- Holds an aircraft's pusher motor above the wing's trailing edge. Datum: x from the middle, y aft from the leading edge, z up from the wing's underside.
- Motor: 35 mm across, front face at y 191, axis at z 71, reaching aft to y 242. Four M3 threads: two opposite at 9.5 mm radius, two at 12.5 mm, square to them. The shaft's end and a 9 mm clip stand 3 mm out of its front face.
- Below: a flat seat at z 15, y 193 to 231, 24 wide. M3 screws pass down at x ±8.5, y 199 and 219.
- Ahead of y 193 the rib's back rises above the seat.
- Thrust 22 N forward; peak torque 0.53 N m; shaking at 158 Hz at full speed.
- Outdoors.
- One per aircraft, 100 a year.

The loads are small, but the motor shakes at 158 Hz and must not find a soft support. I mill seat, strut and foot from one block of aluminium 6061, with no joint between them to work loose.

The strut is 10 mm thick and leans forward from the foot to the seat, because the motor's front face lies ahead of the foot. At its thinnest, measured square to its slope, it is 12 mm deep: 22 × 25 / 240 = 2.3 MPa, so stiffness sets its size. Fillets of 5.5 mm suit a long cutter and soften the corners.

Thrust tips the mount forward about the foot's front edge: 22 × 56 / 26 = 47 N on the two rear screws together. A 4 mm foot is ample.

The motor's screws enter from ahead through 6 mm counterbores and clamp a 4 mm flange. A 10.5 mm bore clears the shaft's clip.

CAD program (CadQuery, mm):

```python
"""Motor mount. Motor seat, raked strut and foot in one piece."""

import math
import cadquery as cq

M3_CLEAR = 3.4
WING_Z = 182
RIB_BACK = (231, 15)
THRUST_Z = 253
MOTOR_Y = 191
MOTOR_D = 35
MOTOR_HOLES = [(r * math.cos(math.radians(a)), r * math.sin(math.radians(a))) for r, a in ((9.5, 45), (12.5, 135), (9.5, 225), (12.5, 315))]  # 19 x 25 cross
MOUNT_LENGTH, MOUNT_FLANGE, MOUNT_COUNTERBORE, MOUNT_HOLE = 15, 4, 6, 10.5
STRUT_THICK, STRUT_HEEL, STRUT_TOE, STRUT_KNEE, STRUT_ROUND = 10, 225, 27, 50, 5.5
FOOT_SPAN, FOOT_HALF, FOOT_THICK, STRUT_BOLT_X, STRUT_BOLTS = (193, 231), 12, 4, 8.5, (199, 219)
LEFT, RIGHT = 1, -1

MOTOR = cq.Plane(origin=(0, MOTOR_Y, THRUST_Z - WING_Z), xDir=(1, 0, 0), normal=(0, 1, 0))
STRUT_POSTS = [(side * STRUT_BOLT_X, y) for y in STRUT_BOLTS for side in (LEFT, RIGHT)]


def mount_side():
    """The motor mount from the side: x aft, y up from the wing's underside."""
    front, top, seat = MOTOR_Y - MOUNT_LENGTH, THRUST_Z - WING_Z + MOTOR_D / 2 + 1, RIB_BACK[1]
    foot = seat + FOOT_THICK
    return (
        cq.Workplane("YZ")
        .polyline([(FOOT_SPAN[0], seat), (FOOT_SPAN[1], seat), (FOOT_SPAN[1], foot), (STRUT_HEEL, foot), (MOTOR_Y, STRUT_KNEE), (MOTOR_Y, top), (front, top),
                   (front, STRUT_KNEE), (FOOT_SPAN[0], STRUT_TOE)])
        .close()
        .extrude(MOTOR_D, both=True)
        .edges(cq.selectors.BoxSelector((-1, front + 1, foot - 1), (1, FOOT_SPAN[1] - 1, top - 1)))
        .fillet(STRUT_ROUND)
    )


def mount_front():
    """The motor mount from ahead: x across, y up from the wing's underside."""
    axis, seat = THRUST_Z - WING_Z, RIB_BACK[1]
    front, back = MOTOR_Y - MOUNT_LENGTH, FOOT_SPAN[1]
    strut = cq.Workplane(origin=(0, front, seat)).box(STRUT_THICK, back - front, axis - seat, centered=(True, False, False))
    return (
        cq.Workplane("XZ", origin=(0, front, axis))
        .circle(MOTOR_D / 2)
        .extrude(front - back)
        .union(strut)
        .edges(cq.selectors.BoxSelector((-STRUT_THICK, front + 1, seat + 1), (STRUT_THICK, back - 1, axis - 1)))
        .edges("|Y")
        .fillet(STRUT_ROUND)
    )


seat = RIB_BACK[1]
foot = cq.Workplane(origin=(0, FOOT_SPAN[0], seat)).box(2 * FOOT_HALF, FOOT_SPAN[1] - FOOT_SPAN[0], FOOT_THICK, centered=(True, False, False))
strut_holes = cq.Workplane(origin=(0, 0, seat)).pushPoints(STRUT_POSTS).circle(M3_CLEAR / 2).extrude(FOOT_THICK)
bore = cq.Workplane(MOTOR).circle(MOUNT_HOLE / 2).extrude(-MOUNT_LENGTH)
motor_holes = cq.Workplane(MOTOR).pushPoints(MOTOR_HOLES).circle(M3_CLEAR / 2).extrude(-MOUNT_LENGTH)
counterbores = cq.Workplane(MOTOR).workplane(offset=-MOUNT_FLANGE).pushPoints(MOTOR_HOLES).circle(MOUNT_COUNTERBORE / 2).extrude(-MOUNT_LENGTH)

result = (
    mount_front()
    .intersect(mount_side())
    .union(foot)
    .cut(strut_holes)
    .cut(bore)
    .cut(motor_holes)
    .cut(counterbores)
)
```
